A laboratory mixer has a box-shaped base of 1.5 mm painted steel, closed from below by a removable floor 4.8 mm thick. The feet are on the floor, so the box must stand on it, and this part makes that joint along each side wall; we need 6,000 a year. Measured from the wall's flat inner face, two M4 screws come up through the floor 12 mm inward and 150 mm apart, and reach 4.7 mm above its top face. They are driven from outside, with no access to the inside once the box is closed. Each side carries about 50 N downward in use and 10 N of hanging floor when the machine is lifted. There is room for 30 mm up the wall, 30 mm inward and 200 mm along it.

The load goes from a vertical wall to a horizontal floor, so an angle does it: one leg on the wall, one lying flat on the floor. The downward load then passes by contact, and the screws carry only the hanging floor.

I cut it from 1.52 mm DC01 and fold it once. It can be spot welded to the wall, leaving no fastener outside. The wall leg is 18 mm high for the welds, the floor leg 20 mm wide, and the length of 180 mm leaves 15 mm beyond each screw.

Sheet this thin would hold only two turns of M4, and nobody can reach a loose nut. So the two holes are 5.4 mm, for press-in clinch nuts. At 12 mm from the wall, their edges stay 6 mm clear of the bend, where the sheet is still flat. The inside radius is 1.5 mm, about one sheet thickness.

The part in build123d (millimetres):

```python
"""Rail."""

from build123d import *

SHEET, BEND_R = 1.52, 1.5
RAIL_L, RAIL_W, RAIL_H, RAIL_HOLE, RAIL_PITCH = 180, 20, 18, 12, 150
CLINCH_HOLE = 5.4


def bent_angle(height, length):
    with BuildPart() as angle:
        with BuildSketch(Plane.XZ) as section:
            Polygon((0, 0), (RAIL_W, 0), (RAIL_W, SHEET), (SHEET, SHEET), (SHEET, height), (0, height), align=None)
            fillet(section.vertices().sort_by_distance((SHEET, SHEET))[0], BEND_R)
            fillet(section.vertices().sort_by_distance((0, 0))[0], BEND_R + SHEET)
        extrude(amount=length / 2, both=True)
    return angle.part


with BuildPart() as rail:
    add(bent_angle(RAIL_H, RAIL_L))
    with Locations((RAIL_HOLE, 0, SHEET)), GridLocations(0, RAIL_PITCH, 1, 2):
        Hole(CLINCH_HOLE / 2)

result = rail.part
```
